A laser head of up to 6 kg with its bracket hangs from a robot's tool flange (25 mm recess 4 mm deep, four M6 and a 6 mm dowel hole on a 40 mm circle), and this is the bracket's first piece. Its far face takes the end of a 16 mm thick plate standing square to it, which, counted from the centre toward the flange's dowel, has M5 threads at −21 and +2 mm and 4 mm dowels, 4 mm proud, at ±11.5 mm. A 4 mm setting pin must also pass through, 35.5 mm from the centre and a quarter turn anticlockwise from the flange's dowel, seen from the plate's side; the peak twist is 34 N m and the volume 1,200 a year.

The plate can only be screwed from behind, so its M5 heads end up in the joint with the robot's flange. They are sunk 5.5 mm, which puts them 0.5 mm below the face. In an 8 mm disc that leaves 2.5 mm under each head. It is the weak spot, and I accept it to keep the payload light. One counterbore cuts through the spigot.

The disc is turned from 6061 with a 3 mm high spigot for the 25 mm recess. Its 80 mm diameter takes in the setting pin's hole with 2.5 mm to spare at the edge.

Four 6.6 mm holes take the M6 screws, and the 6 mm dowel is pressed into the disc. Two reamed holes, 5 mm deep, locate the plate, so the screws only clamp.

CAD program (CadQuery, mm):

```python
"""Bracket disc."""

import cadquery as cq

LEAD = 0.5  # lead-in chamfer of bores and spigots
PILOT_PLAY = 0.03
CLEAR = {5: 5.5, 6: 6.6}
COUNTERBORE = {5: 10}
SLIP = 0.01  # play of a dowel in the hole that it slides into
DOWEL_D, DOWEL_OUT = 4, 4  # the small dowels, and how far they stand out
ZERO_PIN = 4
REAM_STOCK = 0.2
TWIST_WAVE_PCD = 71
TOOL_RECESS, TOOL_PCD, TOOL_DOWEL = 25, 40, 6  # ISO 9409-1-40-4-M6
DISC, DISC_SPIGOT, DISC_SINK = (80, 8), 3, 5.5
WEB_SCREWS = (-21, 2)
WEB_DOWELS = (-11.5, 11.5)

d, thick = DISC
spigot = (TOOL_RECESS - PILOT_PLAY) / 2
disc_profile = [
    (0, -DISC_SPIGOT),
    (spigot - LEAD, -DISC_SPIGOT),
    (spigot, LEAD - DISC_SPIGOT),
    (spigot, 0),
    (d / 2 - LEAD, 0),
    (d / 2, LEAD),
    (d / 2, thick - LEAD),
    (d / 2 - LEAD, thick),
    (0, thick),
]

top = cq.Workplane("XY", origin=(0, 0, thick))
back = cq.Workplane(cq.Plane(origin=(0, 0, -DISC_SPIGOT), xDir=(-1, 0, 0), normal=(0, 0, -1)))
web_dowels = [(0, v) for v in WEB_DOWELS]

disc = cq.Workplane("XZ").polyline(disc_profile).close().revolve(360, (0, 0), (0, 1))

# Tool flange screws and dowel, and the zero pin
disc = (
    disc.copyWorkplane(top)
    .polarArray(TOOL_PCD / 2, 45, 360, 4)
    .hole(CLEAR[6])
    .pushPoints([(0, TOOL_PCD / 2)])
    .hole(TOOL_DOWEL - 0.03)
    .pushPoints([(-TWIST_WAVE_PCD / 2, 0)])
    .hole(ZERO_PIN + SLIP)
)

# Blind holes for dowels, drilled a little deeper
disc = (
    disc.copyWorkplane(top)
    .pushPoints(web_dowels)
    .hole(DOWEL_D + SLIP, DOWEL_OUT + 1)
    .pushPoints(web_dowels)
    .hole(round(DOWEL_D + SLIP - REAM_STOCK, 1), DOWEL_OUT + 2)
)

# Clearance holes with counterbores
disc = (
    disc.copyWorkplane(back)
    .pushPoints([(0, v) for v in WEB_SCREWS])
    .cboreHole(CLEAR[5], COUNTERBORE[5], DISC_SPIGOT + DISC_SINK)
)

result = disc
```
